Between two actuator blocks on a training glove's index finger, the middle joint bends 85°; this piece is the cloth over it. Lengths run from the middle of the rear block toward the tip. Both blocks are 19 mm long, 34.3 mm apart, and need a level footing. The joint's axis is at 17 mm, 7.5 mm below the cloth's top. The strip behind, 2 mm thick with its top level with this one's, covers this piece from -9 to 7 mm. Where it ends, its sides are 14.9 mm from the centre line toward the little finger and 12.4 mm toward the thumb. The strip ahead is tucked under from 25.3 to 41.3 mm; it is 19 mm wide there, and 23 mm beyond. Yearly quantity: 20,000.

At 85° the top must grow by 1.48 x 7.5 = 11 mm, so this is a stretch laminate, foam between two knits, 2 mm thick. How much force that takes should be measured.

The piece is curved across the finger, stepped along it and tapered, which a flat cut can't give. It is stretched over a warm pad and trimmed to 50.3 mm.

The step matters most. From -9 to 7 mm the cloth lies 2 mm lower and 2 mm further in at each side, so it fits under the strip behind; from there it rises to full height within 2 mm. The rear block straddles that edge and still stands level.

From the step it narrows to 23 mm at the front lap. The shoulders have a 6 mm radius, and the rims end 8 mm below the top, level with the joint, where the cloth hardly stretches.

The part in FreeCAD (millimetres):

```python
"""Index strip."""

import math
import FreeCAD as App
import Part
from FreeCAD import Vector

FOLDS = (9, 1.7)  # count and pitch of a bellows
LONG_ANCHOR = 19
CLOTH = 2
STRIP_R, STRIP_DEPTH = 6, 8  # a strip's shoulders, and its rim, which is level with the finger's joints
TIP_W = 23
LAP_REAR, LAP_FRONT = 9, 7  # from the anchor's middle
PAD_RUN = 6  # of a forming pad, past the cloth's edges
STRIP_WIDTHS = ((9.8, 13), (14, 12.5))

# the middles of the two links, from the middle of the base anchor
start = LONG_ANCHOR + FOLDS[0] * FOLDS[1]
end = 2 * start


def strip_widths(x):
    """A knuckle strip's two half widths, so far from its base anchor."""
    return [near + (far - near) * x / start for near, far in zip(*STRIP_WIDTHS)]


def finger_section(x, widths, inset):
    """Across a finger's back, so far inside the cloth's outer face: flat, with round shoulders, and legs that run on below the rim."""
    left, right, foot = inset - widths[0], widths[1] - inset, -STRIP_DEPTH - PAD_RUN
    top, r = -inset, STRIP_R - inset
    k = r * (1 - math.sqrt(0.5))
    a, b = Vector(x, left, foot), Vector(x, right, foot)
    c, d = Vector(x, right, top - r), Vector(x, right - r, top)
    e, f = Vector(x, left + r, top), Vector(x, left, top - r)
    return Part.Wire([
        Part.LineSegment(a, b).toShape(),
        Part.LineSegment(b, c).toShape(),
        Part.Arc(c, Vector(x, right - k, top - k), d).toShape(),
        Part.LineSegment(d, e).toShape(),
        Part.Arc(e, Vector(x, left + k, top - k), f).toShape(),
        Part.LineSegment(f, a).toShape(),
    ])


def strip_form(inset=0):
    """The finger under a digit's middle strip, from the middle of the anchor behind it; it steps down where the strip is tucked under the last."""
    plain, step = (TIP_W / 2, TIP_W / 2), LAP_FRONT + inset * math.tan(math.radians(22.5))
    rear, front = strip_widths(start - LAP_REAR - PAD_RUN), strip_widths(start + LAP_FRONT)
    ahead = [end - start - LAP_REAR, end - start + LAP_FRONT + PAD_RUN]
    sections = [(-LAP_REAR - PAD_RUN, rear, CLOTH), (step, front, CLOTH), (step + CLOTH, front, 0), *[(x, plain, 0) for x in ahead]]
    return Part.makeLoft([finger_section(x, widths, inset + tuck) for x, widths, tuck in sections], True, True)


def make_strip():
    """The cloth over a finger's middle joint."""
    length = LAP_REAR + end - start + LAP_FRONT
    box = Part.makeBox(length, 2 * TIP_W, STRIP_DEPTH + 1, Vector(-LAP_REAR, -TIP_W, -STRIP_DEPTH))
    return strip_form().common(box).cut(strip_form(CLOTH))


result = make_strip()
Part.show(result)
```
